- The fixed anchor for one end of a snare drum's wires.
- Datum: the drum's outside wall, radius 176 mm; X along the drum from mid-depth, positive toward the upper head; Z outward.
- A doubled strap, 16 mm wide, lies on a clamping face at X −38, Z 25.5 and leaves toward −X.
- Over it goes a bar, 35.5 x 8.5 mm, drawn down by two M4 screws 27 mm apart across the drum. They reach 7.25 mm below the face.
- Pull: 60 N toward −X at the face.
- The wall is 4.5 mm of wrapped plywood, reachable from inside. A glued ring covers its inside below X −46.
- The lower head's ring may come up to X −46 outside.
- Visible, handled, sometimes damp. 3,000 a year.

The clamping face stands 25.5 mm off a thin wooden wall, so the pull tries to tip the part toward the lower head. The answer is a narrow post with a low tail behind it. Two bosses sit at X −31 and −15. Tipping about the post's lower edge at X −43, the rear screw holds 60 x 25.5 x 28 / (12² + 28²) = 46 N, little for M4. The bosses are 8 mm across and enter the wall by 3.5 mm, so they take the sideways pull.

Zinc die casting gives post, tail and bosses in one piece with a chromed face. The post is 10 mm thick at its foot and drafts to 8.7 mm at the top, just covering the bar's 8.5 mm. It ends 3 mm short of the head ring's highest place.

Hollows from the foot avoid thick metal. Two wells stop 10 mm below the face and leave room for 8.5 mm of thread for the clamp screws.

The part in CadQuery (millimetres):

```python
"""Butt."""

from math import radians, tan
import cadquery as cq

DRAFT, CORE_DRAFT, CORE_ROUND = 1.5, 2, 0.5
M4 = (4, 0.7)
DEPTH = 139.7
SHELL_R = 175.5
EDGE = DEPTH / 2
WRAP_T = 0.5
WRAP_R = SHELL_R + WRAP_T
BOSS_D = 8
BOSS_L = 3.5
BOSS_TAP = 9.5
BASE_H = 13.5
BUTT_BOSSES = (-31, -15)
FOOT = 1
CLAMP_X = -38
CLAMP_Z = 25.5
CLAMP_PITCH = 27
CLAMP_W = 8
BUTT_TOP, BUTT_THREAD = -8, 10


def turned(*outline):
    """A round body from its half section (r, z)."""
    return cq.Workplane("XZ").polyline(outline).close().revolve(360, (0, 0, 0), (0, 1, 0))


def tapped_hole(thread, depth):
    """A blind thread from z = 0 upward, drilled two pitches deeper."""
    d, pitch = thread
    drill = d - pitch
    end = depth + 2 * pitch
    return turned((0, 0), (d / 2, 0), (d / 2, depth), (drill / 2, depth), (drill / 2, end), (0, end + 0.3 * drill))


def drafted(plan, z, height, under=0, angle=DRAFT):
    """A sketch at z raised by height with draft, and continued straight down by under."""
    base = cq.Workplane("XY", origin=(0, 0, z))
    body = base.placeSketch(plan).extrude(height, taper=angle)
    if under:
        body = body.union(base.placeSketch(plan).extrude(-under))
    return body


def cored(plan, height):
    """A pocket in a die casting: drafted, with a rounded floor."""
    return drafted(plan, -2, height, angle=CORE_DRAFT).faces(">Z").edges().fillet(CORE_ROUND)


def wrap_room():
    """What the drum takes from the foot of a fitting."""
    return cq.Workplane("YZ", origin=(-EDGE, 0, -WRAP_R)).circle(WRAP_R).extrude(DEPTH)


def boss(top):
    """A screw boss that enters the shell."""
    return turned((0, -BOSS_L), (BOSS_D / 2, -BOSS_L), (BOSS_D / 2 + (top + BOSS_L) * tan(radians(1)), top), (0, top))


drilled = True

clamp_points = [(0, -CLAMP_PITCH / 2), (0, CLAMP_PITCH / 2)]
tail_x = (CLAMP_X + BUTT_BOSSES[1]) / 2 + 2

post = cq.Sketch().push([(CLAMP_X, 0)]).slot(CLAMP_PITCH, CLAMP_W + 2, angle=90)
tail = cq.Sketch().push([(tail_x, 0)]).slot(2 * (BUTT_BOSSES[1] - tail_x), 2 * (BUTT_TOP - BUTT_BOSSES[1]))
deep_room = cq.Sketch().push([(CLAMP_X - 0.4, 0)]).slot(CLAMP_PITCH - 12, 5, angle=90)
wells = cq.Sketch().push([(CLAMP_X + x, y) for x, y in clamp_points]).circle(3.1)
room = (
    cq.Sketch()
    .push([(sum(BUTT_BOSSES) / 2, 0)])
    .rect(BUTT_BOSSES[1] - BUTT_BOSSES[0] - BOSS_D - 1, 9)
    .reset()
    .vertices()
    .fillet(1.5)
)

butt = (
    drafted(post, FOOT, CLAMP_Z - FOOT, 3 * FOOT)
    .union(drafted(tail, FOOT, BASE_H - FOOT - 2, 3 * FOOT))
    .cut(wrap_room())
    .cut(cored(deep_room, CLAMP_Z - 0.5))
    .cut(cored(wells, CLAMP_Z - BUTT_THREAD + 2))
    .cut(cored(room, BASE_H - 2))
)
for x in BUTT_BOSSES:
    butt = butt.union(boss(FOOT).translate((x, 0, 0)))
if drilled:
    for x in BUTT_BOSSES:
        butt = butt.cut(tapped_hole(M4, BOSS_TAP).translate((x, 0, -BOSS_L)))
    butt = (
        butt.faces(">Z")
        .workplane(origin=(CLAMP_X, 0, CLAMP_Z))
        .pushPoints(clamp_points)
        .hole(M4[0])
    )

result = butt
```
